We need the moving stage that carries a source microplate out of the cabinet and back over a sound head. Positions are from the middle of the plate's seat.

- Two rail blocks, 32 x 60 mm with M3 threads on a 25 mm square, lie 159.4 mm behind at ±140. The seat rests 10 mm above their tops.
- A nut bracket, 28 x 12 mm, pulls with up to 236 N at +105, level with the blocks. Its two M4 threads are 16 mm apart, across the travel.
- Two studs with 6.03 mm feet stand at ±85; a 4 mm pin stands at 76, 5 mm behind.
- A jaw guide, 142 mm wide, stands 75 to 99 mm behind. Its two M4 screws are at ±62, 87.4 mm behind.
- A nozzle, 24 mm across at your underside, reaches ±52 sideways and ±34 along the travel.

The part that comes out passes a 198 mm window, which stops 54 mm ahead of the blocks' middle. At the blocks, insulators stand at ±161. A hand may press 50 N anywhere on the 127.76 x 85.48 mm plate. Water and ethanol reach it; 200 a year.

The seat on top and the rail blocks below need flat, parallel faces, so I mill the stage from 10 mm aluminium tooling plate. Nickel plating protects it from water and ethanol.

It is T-shaped. The front is 193 mm wide and passes the window with 2.5 mm on each side. Only the rear 56 mm spreads to 316 mm, over the rail blocks, and keeps 3 mm to the insulators.

The opening under the plate is 138 x 96 mm. With the nozzle at the outermost wells, that leaves 69 - 52 - 12 = 5 mm sideways and 48 - 34 - 12 = 2 mm along the travel.

Beside the opening, 27.5 mm of plate remains on each side. If a press on the front edge goes through one side alone, it sees 50 x 91 / (27.5 x 10² / 6) = 10 MPa.

The screws to blocks and nut bracket are sunk into the top. Studs and pin are pressed in, and the jaw guide gets two M4 threads.

The model, in FreeCAD:

```python
"""Source stage. The origin is on its top, 42.4 mm behind the middle of the plate's seat; +y points to the rear."""

import FreeCAD as App
import Part
from FreeCAD import Vector

CLEAR = {3: 3.4, 4: 4.5, 5: 5.5, 8: 9}
COUNTERBORE = {3: 6.2, 4: 8, 5: 10, 8: 15}


def pm(half, middle=0):
    return middle - half, middle + half


def grid(us, vs):
    return [(u, v) for u in us for v in vs]


BLOCK_SCREWS = grid(pm(12.5), pm(12.5))
LEAD_X = -35
CARRIAGE_T = 10
BRACKET_SCREWS = grid(pm(8, LEAD_X), [0])
SOURCE_X = 140
NEST_Y = -42.4
BLOCK_Y = 117
STAGE_HALF, STAGE_FRONT, STUDS = 96.5, -101, grid(pm(85), [NEST_Y])
KEY_PIN = [(76, NEST_Y + 5)]  # the plate's seat goes on one way only
OPENING = pm(69), pm(48, NEST_Y)  # room for the nozzle under the outer wells
GUIDE_SCREWS = grid(pm(62), [45])


def plate(points, r):
    """A plate with its top at z = 0 and its upright edges rounded."""
    points = [Vector(x, y, -CARRIAGE_T) for x, y in points]
    face = Part.Face(Part.makePolygon(points + points[:1]))
    solid = face.extrude(Vector(0, 0, CARRIAGE_T))
    upright = [e for e in solid.Edges if e.BoundBox.ZLength > CARRIAGE_T / 2]
    return solid.makeFillet(r, upright)


def holes(points, d):
    return [Part.makeCylinder(d / 2, CARRIAGE_T + 2, Vector(x, y, -CARRIAGE_T - 1))
            for x, y in points]


def counterbored(points, d, depth=4):
    heads = [Part.makeCylinder(COUNTERBORE[d] / 2, depth + 1, Vector(x, y, -depth))
             for x, y in points]
    return holes(points, CLEAR[d]) + heads


def carriage_holes(block_x, block_y, driven=True):
    cutters = []
    for d, points, depth in ((3, BLOCK_SCREWS, 3.5), (4, BRACKET_SCREWS, 4))[:1 + driven]:
        spots = [(block_x + x, block_y + y) for x, y in points]
        cutters += counterbored(spots, d, depth)
    return cutters


def make_source_stage():
    left, right = pm(STAGE_HALF)
    wing_left, wing_right = pm(SOURCE_X + 18)
    wing_front, wing_back = pm(28, BLOCK_Y)
    outline = [
        (left, STAGE_FRONT),
        (right, STAGE_FRONT),
        (right, wing_front),
        (wing_right, wing_front),
        (wing_right, wing_back),
        (wing_left, wing_back),
        (wing_left, wing_front),
        (left, wing_front),
    ]
    (x0, x1), (y0, y1) = OPENING
    opening = plate([(x0, y0), (x1, y0), (x1, y1), (x0, y1)], 8)
    stage = plate(outline, 8).cut(opening)

    cutters = []
    for x in pm(SOURCE_X):
        cutters += carriage_holes(x, BLOCK_Y, driven=x > 0)
    cutters += holes(STUDS, 6)
    cutters += holes(KEY_PIN, PIN_SEAT)
    cutters += holes(GUIDE_SCREWS, 4)
    return stage.cut(cutters)


PIN_SEAT = 3.98

result = make_source_stage()
Part.show(result)
```
